When our chair raises its user, the seat folds down behind the legs. Ahead of its hinge it hangs in two links, one a side, and this is that link: 400 a year.

Its two pivots are 232.7 mm apart. The upper one is on the frame leg, where a 12 mm journal is fixed and the link swings on it through 143 degrees. The lower one is on the seat's side plate, which has its own 12 mm bush; there the journal, an M8 screw, must be held firmly by the link.

Measured inward from the leg's face, the seat plate's near side is at 10.3 mm and its middle at 12.3 mm. The link has to work within that gap, including any bearing flanges; the seat's bush already takes 1 mm of it.

If the user sits right at the front, each link is pulled with 1.6 kN. Indoor use, slow movement, and no greasing.

A straight pull of 1.6 kN is little. But the seat plate lies beside the link, not in line with it, so the pull also bends it across its thickness. That makes thickness the size to spend the gap on.

- **Thickness:** 8 mm. With a 1 mm bush flange on the leg's side and the seat bush's 1 mm, it leaves 0.3 mm free.
- **Section:** 36 mm wide with a 26 mm slot, which leaves two flanks of 5 × 8 mm.
- **Stress:** the pull gives 1,600 / 80 = 20 MPa. The seat plate's middle is 7.3 mm from the link's, so bending adds 1,600 × 7.3 / 107 = 109 MPa. The sum is just over half of what 6061 yields at.
- **Upper eye:** reamed to 14 mm for a dry-running bush, which needs no grease.
- **Lower eye:** tapped M8, so the journal's shoulder seats on the link.

The outline and slot are cut by laser from plate. Reaming and tapping follow.

CAD program (FreeCAD, mm):

```python
"""Seat hanger, from the middle of its upper eye: x runs to the lower eye, z through the thickness. Its two faces are alike, so it serves both sides."""

import math
import FreeCAD as App
import Part
from FreeCAD import Vector

LEAD_IN = 0.5
SMALL_BUSH_D = 14
HANGER_TOP, HANGER_FOOT, HANGER_W, HANGER_Y = (234, 694), (396, 527), 36, (224, 232)  # pivots: forward of the rear axle, up from the floor; HANGER_Y: the faces from the chair's middle plane, where the leg's face is at 233. The seat hangs behind the knees once the hooks that raise the user have risen 200


def make_link(a, b, radius, thickness):
    """Two equal circles at x = a and x = b and the tangents between them, extruded up from z = 0."""
    rear = [Vector(a, radius, 0), Vector(a - radius, 0, 0), Vector(a, -radius, 0)]
    front = [Vector(b, -radius, 0), Vector(b + radius, 0, 0), Vector(b, radius, 0)]
    edges = [
        Part.Arc(*rear).toShape(),
        Part.LineSegment(rear[2], front[0]).toShape(),
        Part.Arc(*front).toShape(),
        Part.LineSegment(front[2], rear[0]).toShape(),
    ]
    return Part.Face(Part.Wire(edges)).extrude(Vector(0, 0, thickness))


def make_seat(diameter, length, lead=LEAD_IN):
    """A reamed hole from z = 0 to length, with a lead-in at both ends."""
    r = diameter / 2
    bottom = Part.makeCone(r + lead, r, lead)
    bore = Part.makeCylinder(r, length - 2 * lead, Vector(0, 0, lead))
    top = Part.makeCone(r, r + lead, lead, Vector(0, 0, length - lead))
    return bottom.multiFuse([bore, top])


length = math.dist(HANGER_TOP, HANGER_FOOT)
width = HANGER_W
thickness = HANGER_Y[1] - HANGER_Y[0]
slot = 26

link = make_link(0, length, width / 2, thickness)
link = link.cut(make_link(30, length - 30, slot / 2, thickness))
link = link.cut(Part.makeCylinder(8 / 2, thickness, Vector(length, 0, 0)))
link = link.cut(make_seat(SMALL_BUSH_D, thickness))

result = link
Part.show(result)
```
